Design the liquid tank of a spraying drone, 200 a year.

- Holds 16 litres of crop chemical, with a visible full mark; covers hide everything up to z = 74 in front and z = 22.5 behind. Drains while flying level.
- Lifts out upward by hand. A hard climb doubles the liquid's 160 N.
- Datum: machine centre, top plate's upper face; y astern, z up.
- Top plate opening: 306 x 214 mm, corners cut 26 mm, plus a front notch 55 mm wide reaching y = -117. Rubber trim lines it, 2.5 mm thick inside the edge and 1.2 mm above the plate.
- Bottom plate, z = -54 to -52: same opening, but a tongue, 203 mm wide at the rear and 183 mm at its tip, reaches forward to y = 63.
- Latches at (±180, 0): levers reach in to x = ±156, undersides at z = 23.5.
- Pump box: back face at y = -118, z = -54 to -241; its screw ends reach y = -115.5.
- Battery leads rise behind the tank at y = 14.
- A cross bar's screw head lies below, at z = -368.
- Fittings: 76 mm filler flange (60 mm hole), 32 mm outlet valve (22 mm hole) with a pick-up hose inside, float switch (16 mm hole).

A closed, chemical-proof body at 200 a year points to rotational moulding in HDPE: one cheap mould, no core. I use an even 3 mm wall with rounded corners, which the process needs. The belts meet the walls with a 3 mm radius outside: at a sharp edge the wall would mould thin, and the loaded belts could crack at their roots. Under the belts this radius would ride on the trim's inner upper edge and lift the tank against the latch levers, so I ask the trim's designer for a 2 mm bevel on that edge along both belts. The outside edges where rib, head, necks and channel sides meet the body are still drawn sharp, and the wall would mould thin there too; they need the same 3 mm radius, by a note on the mould's drawing, before the mould is made.

The body is 298 x 206 mm, 4 mm inside the plates' edges and 1.5 mm inside the trim, and the rib keeps the same gaps. Rotational moulding holds about 1%, or 1.5 mm a side on this width, so even a large tank just passes. At 300 x 208 mm, with 0.5 mm to the trim, it would hold about 0.3 litres more, but a large one would bind by 1 mm a side. Two belts, 22 mm high, reach out to x = ±170; they rest on the trim and pass 0.3 mm under the latch levers.

A channel in the back, 164 mm wide at its floor and wider at its mouth, lets the plate's tongue and the battery leads in. It costs volume, so the head rises to z = 120, and about 16.8 litres fit. The 16 litre mark is at z = 105, above the covers.

The flat front wall would bulge towards the pump box, so three grooves, 10 mm deep, stiffen it. The floor slopes in to a low flat, where the pick-up hose draws the last of the liquid. The outlet sits on a sloping face of the front rib, which passes the plate's notch. The filler tilts outward 12 degrees.

The model, in CadQuery:

```python
"""Tank. Its wall is even, so it runs round every inside corner. Here z counts from the ground; the top plate's upper face is at z = 574."""

import math
import cadquery as cq


def both_sides(points):
    """The points and their mirror images across x = 0, in order round an outline."""
    return [*points, *((-p[0], *p[1:]) for p in reversed(points))]


PLATE_T = 2
KEEL_Z = 520
FRAME_GAP = 50
FLOOR_Z = KEEL_Z + PLATE_T
DECK_Z = FLOOR_Z + FRAME_GAP + PLATE_T
TANK_WALL = 3
TANK_X, TANK_Y, TANK_CHAMFER = 149, 103, 24  # 1.5 inside the trim, as moulding holds 1%
TANK_BOTTOM_Z, TANK_KNEE_Z, TANK_HIP_Z, TANK_TOP_Z = 221, 268, 290, 694
TANK_FOOT = (106, 78)  # half sizes at which the side and end slopes reach the bottom; the corner slopes narrow the flat's half width to 82 to 90
TANK_ROUND, TANK_BEAD_ROUND = 12, 7
TANK_STEP_Z = 606  # where the head begins
TANK_HEAD_X, TANK_HEAD_Y = 153, (-72, 122)
TRIM_SET = 1.2
TANK_RIB = (25.5, -113, 262, 326)  # half width, face, knee, top
TANK_GROOVE = (230, 36, 10, 45)  # length, width, depth, slope: the grooves stiffen the front wall behind the pump box
TANK_GROOVE_Z = (385, 450, 515)  # the top one faces the bottom plate's bare edge
OUTLET_SLOPE = 40
OUTLET_DOWN = 27  # along the slope, from the rib's knee
OUTLET_HOLE = 22
TANK_CHANNEL = (82, 104, -22)  # half widths at floor and mouth, floor: it takes the leads and leaves 16.8 litres to the brim
FILL_MARK = (679, 60, 2, 0.5)  # height of 16 litres; length, width, depth
BELT = (170, 62, 22)  # reach, half length, height: the tank hangs on these
BELT_Z = DECK_Z + TRIM_SET
BELT_ROOT = 3  # outside radius where the belts meet the walls; the trim needs a 2 mm bevel to clear it
FILLER = (110, -22)
FILLER_TILT, FILLER_D, FILLER_H, FILLER_HOLE = 12, 76, 16, 60
HUMP_TILT, HUMP_H = 20, 22  # the blind neck on the other side
FLOAT_AT, FLOAT_HOLE = (40, 262), 16  # x, z in the channel
FAR = 1000
FILLER_AXIS = cq.Location((*FILLER, TANK_TOP_Z), (0, 1, 0), FILLER_TILT)
HUMP_AXIS = cq.Location((-FILLER[0], FILLER[1], TANK_TOP_Z), (0, 1, 0), -HUMP_TILT)
FILLER_SEAT = FILLER_AXIS * cq.Location((0, 0, FILLER_H))
OUTLET = cq.Location((0, TANK_RIB[1], TANK_RIB[2]), (1, 0, 0), 90 + OUTLET_SLOPE) * cq.Location((0, -OUTLET_DOWN, 0))
FLOAT = cq.Location((FLOAT_AT[0], TANK_CHANNEL[2], FLOAT_AT[1]), (1, 0, 0), -90)  # z points astern


def facet(a, b, c, within):
    """The plane through three points, facing away from a fourth."""
    a, b, c = cq.Vector(a), cq.Vector(b), cq.Vector(c)
    normal = (b - a).cross(c - a)
    return cq.Plane(a, b - a, normal if normal.dot(a - cq.Vector(within)) > 0 else -normal)


def wall(a, b, within=(0, 0, 0)):
    return facet((*a, 0), (*b, 0), (*a, 1), within)


def across(origin, normal):
    """A plane that holds the x direction."""
    return cq.Plane(origin, (1, 0, 0), normal)


def level(z, way):
    return across((0, 0, z), (0, 0, way))


def paired(*planes):
    """Each plane and its mirror image across x = 0."""
    return [*planes, *(cq.Plane(*((-v.x, v.y, v.z) for v in (p.origin, p.xDir, p.zDir))) for p in planes)]


def faceted(planes, inset, corner):
    """The convex solid behind the planes, set in by inset; its outer edges have the radius corner."""
    body = cq.Workplane("XY").box(2 * FAR, 2 * FAR, 2 * FAR)
    for plane in planes:
        beyond = cq.Workplane(plane).workplane(offset=-corner).box(6 * FAR, 6 * FAR, 6 * FAR, centered=(True, True, False))
        body = body.cut(beyond)
    shells = body.solids().val().shell([], corner - inset).Shells()
    outside = max(shells, key=lambda s: s.BoundingBox().DiagonalLength)
    return cq.Workplane(obj=cq.Solid.makeSolid(outside))


def octagon(x, y, cut):
    return both_sides([(x - cut, -y), (x, cut - y), (x, y - cut), (x - cut, y)])


TANK_PLAN = octagon(TANK_X, TANK_Y, TANK_CHAMFER)
HEAD_PLAN = [(x, y + sum(TANK_HEAD_Y) / 2) for x, y in octagon(TANK_HEAD_X, (TANK_HEAD_Y[1] - TANK_HEAD_Y[0]) / 2, TANK_CHAMFER)]
CHANNEL_HALF = [(TANK_CHANNEL[1], TANK_Y), (TANK_CHANNEL[0], TANK_CHANNEL[2])]


def tank_neck(axis, inset, height):
    return (
        cq.Workplane(cq.Plane(axis))
        .workplane(offset=inset - 40)
        .circle(FILLER_D / 2 - inset)
        .extrude(height + 40 - 2 * inset)
        .faces(">Z")
        .edges()
        .fillet(TANK_WALL + 1 - inset)
    )


def tank_groove(inset):
    """A slot with sloping flanks. The origin is in the middle of its mouth."""
    length, width, depth, slope = TANK_GROOVE
    grown = 2 * inset / math.cos(math.radians(slope))
    return (
        cq.Workplane("ZX")
        .slot2D(length + grown, width + grown, 90)
        .extrude(depth + inset, taper=slope)
        .faces(">Y")
        .edges()
        .fillet(TANK_BEAD_ROUND + inset)
    )


def creases(body):
    """The edges at which two faces meet at an angle."""
    solid = body.val()
    found = []
    for edge in solid.Edges():
        normals = [face.normalAt(edge.positionAt(0.5)) for face in edge.ancestors(solid, "Face").Faces()]
        if math.degrees(normals[0].getAngle(normals[-1])) > 3:
            found.append(edge)
    return found


def tank_body(inset):
    """The tank's outside as one solid, set in by inset. The inside corners left sharp here need a 3 mm radius, by a note on the mould's drawing."""
    core = (0, 0, (TANK_KNEE_Z + KEEL_Z) / 2)
    a, b, c = TANK_PLAN[:3]
    foot_x, foot_y = TANK_FOOT
    rib_half, rib_face, rib_knee, rib_top = TANK_RIB
    reach, belt_half, belt_h = BELT
    sides = [*map(wall, TANK_PLAN, TANK_PLAN[1:] + TANK_PLAN[:1])]
    sump = [level(TANK_BOTTOM_Z, -1), *paired(facet((*b, TANK_HIP_Z), (*c, TANK_HIP_Z), (foot_x, 0, TANK_BOTTOM_Z), core))]
    for way in (-1, 1):
        knee = (a[0], way * TANK_Y, TANK_KNEE_Z)
        sump += [facet(knee, (0, *knee[1:]), (0, way * foot_y, TANK_BOTTOM_Z), core),
                 *paired(facet(knee, (c[0], way * c[1], TANK_HIP_Z), (foot_x - TANK_CHAMFER, way * foot_y, TANK_BOTTOM_Z), core))]
    step = [level(TANK_STEP_Z + 40, 1), across((0, -TANK_Y, TANK_STEP_Z), (0, -1, 1))]
    head = [*map(wall, HEAD_PLAN, HEAD_PLAN[1:] + HEAD_PLAN[:1]), level(TANK_STEP_Z, -1), level(TANK_TOP_Z, 1)]
    rib = [*paired(wall((rib_half, rib_face), (rib_half + 8, -TANK_Y))), wall((0, rib_face), (1, rib_face)), across((0, -foot_y / 2, 0), (0, 1, 0)),
           cq.Plane(OUTLET), level(TANK_BOTTOM_Z - 4, -1), across((0, rib_face, rib_top), (0, -1, 1))]
    belt = [*paired(wall((reach, 0), (reach, 1))), wall((0, belt_half), (1, belt_half)), wall((0, -belt_half), (1, -belt_half)), level(BELT_Z, -1), level(BELT_Z + belt_h, 1)]
    floor_y = TANK_CHANNEL[2]

    body = faceted([*sides, *sump, *step, across((0, floor_y, 0), (0, 1, 0))], inset, TANK_ROUND)
    for z in TANK_GROOVE_Z:
        body = body.cut(tank_groove(inset).translate((0, -TANK_Y, z)))
    body = body.newObject(creases(body)).fillet(TANK_BEAD_ROUND - inset)
    for cheek in paired(wall(*CHANNEL_HALF, within=(TANK_X, floor_y, 0))):  # either side of the channel
        body = body.union(faceted([*sides, *sump, *step, cheek, across((0, floor_y - 3 * TANK_ROUND, 0), (0, -1, 0))], inset, TANK_ROUND))
    for way in (-1, 1):
        inner = cq.Plane((way * (TANK_X - 30), 0, 0), (0, 1, 0), (-way, 0, 0))
        body = body.union(faceted([*belt, inner], inset, TANK_BEAD_ROUND))
    roots = []
    for edge in body.val().Edges():
        middle = edge.positionAt(0.5)
        if abs(middle.z - BELT_Z - belt_h / 2) < belt_h and abs(abs(middle.x) - TANK_X + inset) < 0.01:
            roots.append(edge)
    body = body.newObject(roots).fillet(BELT_ROOT + inset)  # where the belts meet the walls
    body = body.union(faceted(head, inset, TANK_ROUND))
    body = body.union(faceted(rib, inset, TANK_BEAD_ROUND))
    body = body.union(tank_neck(FILLER_AXIS, inset, FILLER_H)).union(tank_neck(HUMP_AXIS, inset, HUMP_H))
    if not inset:
        height, length, width, depth = FILL_MARK
        for y in TANK_HEAD_Y:
            body = body.cut(cq.Workplane("XY").box(length, 2 * depth, width).translate((0, y, height)))
    return body


hollow = tank_body(TANK_WALL)
hollow = hollow.newObject(creases(hollow)).fillet(TANK_WALL - 0.1)
tank = tank_body(0).cut(hollow)
for place, hole in ((FILLER_SEAT, FILLER_HOLE), (OUTLET, OUTLET_HOLE), (FLOAT, FLOAT_HOLE)):
    tank = tank.cut(cq.Workplane(cq.Plane(place)).cylinder(3 * TANK_WALL, hole / 2))

result = tank
```
